- Needed: 100,000 a year, one on the shaft end of each stepper stator, to keep eight coils off the steel while they are wound and afterwards.
- Heights from the stack's end face. The pole necks are 3.6 mm wide, at 22.5° and every 45° on. The slots between them reach 15.1 mm from the axis.
- Each slot has a paper liner, 0.2 mm thick, that stands 0.6 mm out of the stack.
- The coils lie 12.5 to 14.8 mm from the axis and build up 1.3 mm of wire.
- A 22 mm rotor is lowered through the middle.
- The cap's inner face is at 2.6 mm, its room 32.5 mm across. It has holes 1.3 mm wide and 1.2 deep, 14.7 mm out at 45°, 135°, 225° and 315°, by which it is to be clocked.
- Cap bosses at x = ±13.5 mm, 4 mm wide, come down to 1.5 mm.
- The winding may reach 180 °C.

A winding at 180 °C and thin walls point to glass-filled PPS, injection-moulded, with plate, lips and inner flanges 0.8 mm thick.

The base is a plate of 32.2 mm with a 22.4 mm bore, which lets the rotor through. Its openings are 0.05 mm larger than the slots, so the liners' ends stand inside them and no bare steel edge meets the coils. Where the wire bends over a neck the plate is rounded 0.3 mm.

The coil ends rise to 0.8 + 1.3 = 2.1 mm. Flanges to 2.3 mm hold them on both sides and stay 0.3 mm under the cap. The outer flanges form four walls, each joining two poles; the gaps between them leave the screw bosses free.

Four lips, 3.6 mm wide, reach 2 mm into the slots and keep the piece in place until the coils hold it. Four posts of 1 mm stand on the walls and enter the cap's holes.

The part in build123d (millimetres):

```python
"""Slot insulator. z = 0 lies on the stack's end face: four lips reach into the slots, bobbin flanges and posts stand up."""

import math
from build123d import *

EDGE_BREAK = 0.15
POLES, POLE_TEETH, POLE_TOOTH_PITCH, POLE_TOOTH_SHARE = 8, 6, 7.05, 0.42
NECK_W = 3.6
SHOE_X = 12.3
SHOE_TIP_R = 12
YOKE_X = 15
SLOT_BACK = 15.1
ROTOR_D = 22
LINER_T, LINER_PLAY = 0.2, 0.02  # no mould here fills so thin a wall, so the slots take paper liners
LAP_PLAY = 0.05
PLATE_T, PLATE_D, PLATE_BORE, BOBBIN_R = 0.8, 32.2, 22.4, 0.3
FLANGE_W, FLANGE_H, LIP_W, LIP_H = 5.2, 2.3, 3.6, 2
POST_D = 1
POST_H = 1.3
POST_R = 14.7
POLE_ANGLE = 360 / POLES
POLE_ANGLES = [POLE_ANGLE * (k + 0.5) for k in range(POLES)]
LINER = LINER_T + LINER_PLAY
COIL_X0, COIL_X1, BOBBIN_W = SHOE_X + LINER, YOKE_X - LINER, NECK_W + 2 * LINER
COIL_X = (COIL_X0 + COIL_X1) / 2
COIL_W = COIL_X1 - COIL_X0
ON_BASE = (Align.CENTER, Align.CENTER, Align.MIN)


def polar(r, degrees):
    return r * math.cos(math.radians(degrees)), r * math.sin(math.radians(degrees))


def turned(point, degrees):
    c, s = polar(1, degrees)
    return point[0] * c - point[1] * s, point[0] * s + point[1] * c


LIP_ANGLES = [k * POLE_ANGLE for k in range(1, POLES, 2)]
POST_PLACES = [polar(POST_R, a) for a in LIP_ANGLES]


def slot_corners(inset=0):
    """The corners of the slot that lies on +x, from one shoe tip round to the other; inset: inside a liner that thick."""
    half, shoe = POLE_ANGLE / 2, POLE_TOOTH_PITCH * (POLE_TEETH - 1 + POLE_TOOTH_SHARE) / 2
    tip, neck = polar(SHOE_TIP_R, shoe), NECK_W / 2 + inset
    slope = (SHOE_X - tip[0]) / (tip[1] - NECK_W / 2)
    lift, (c, s) = inset * math.hypot(1, slope), polar(1, half)
    shoe_back = lambda y: (SHOE_X + lift - (y - NECK_W / 2) * slope, y)
    yoke = YOKE_X - inset
    side = [turned(p, -half) for p in (shoe_back(tip[1]), shoe_back(neck), (yoke, neck), (yoke, (SLOT_BACK - inset - yoke * c) / s))]
    return side + [(x, -y) for x, y in side[::-1]]


def lip_sector(y):
    """The four sectors round the lips. Each ends y from the axes of its two poles: short of them if y is positive, past them if not."""
    side = [turned((x, y), -POLE_ANGLE / 2) for x in (SHOE_X, PLATE_D / 2 + 2)]
    with BuildSketch(mode=Mode.PRIVATE) as sectors:
        with PolarLocations(0, len(LIP_ANGLES), LIP_ANGLES[0]):
            Polygon(*side, *[(x, -y) for x, y in side[::-1]], align=None)
    return sectors.sketch


def plate_openings():
    """The slots in an insulator's plate, which take the liners' ends. Behind each lip the rim is open, and the wall above bridges it."""
    opening = slot_corners(-LAP_PLAY)
    with BuildSketch(mode=Mode.PRIVATE) as openings:
        with PolarLocations(0, POLES):
            Polygon((ROTOR_D / 2, opening[0][1]), *opening, (ROTOR_D / 2, opening[-1][1]), align=None)
        add(lip_sector(FLANGE_W / 2))
    return openings.sketch


def neck_rounding():
    """What is taken off the two edges of a neck, where the wire bends over the plate."""
    with BuildPart(mode=Mode.PRIVATE) as edges:
        with BuildSketch(Plane.YZ):
            Rectangle(BOBBIN_W, 2 * PLATE_T, align=(Align.CENTER, Align.MIN))
            RectangleRounded(NECK_W - 2 * LAP_PLAY, 2 * PLATE_T, BOBBIN_R, mode=Mode.SUBTRACT)
        extrude(amount=COIL_W / 2, both=True)
    return edges.part


rounding = neck_rounding()
with BuildPart() as insulator:
    with BuildSketch():
        Circle(PLATE_D / 2)
        Circle(PLATE_BORE / 2, mode=Mode.SUBTRACT)
        add(plate_openings(), mode=Mode.SUBTRACT)
    extrude(amount=PLATE_T)
    with PolarLocations(COIL_X, POLES, POLE_ANGLES[0]):
        add(rounding, mode=Mode.SUBTRACT)
    with BuildSketch(Plane.XY.offset(PLATE_T)):
        Circle(PLATE_D / 2)
        Polygon(*[turned(corner, k * POLE_ANGLE) for k in range(POLES) for corner in slot_corners(LINER)[3:5]], align=None, mode=Mode.SUBTRACT)
        add(lip_sector(-FLANGE_W / 2), mode=Mode.INTERSECT)
        with PolarLocations(COIL_X0 - PLATE_T / 2, POLES, POLE_ANGLES[0]):
            Rectangle(PLATE_T, FLANGE_W)
    extrude(amount=FLANGE_H - PLATE_T)
    with BuildSketch(Plane.XY.offset(-LIP_H)):
        with PolarLocations(SLOT_BACK - LINER - PLATE_T / 2, len(LIP_ANGLES), LIP_ANGLES[0]):
            Rectangle(PLATE_T, LIP_W)
    extrude(amount=LIP_H + FLANGE_H)
    chamfer(insulator.edges().group_by(Axis.Z)[0], EDGE_BREAK)
    with Locations(*[(x, y, FLANGE_H) for x, y in POST_PLACES]):
        Cylinder(POST_D / 2, POST_H, align=ON_BASE)
    chamfer(insulator.edges().group_by(Axis.Z)[-1], EDGE_BREAK)

result = insulator.part
```
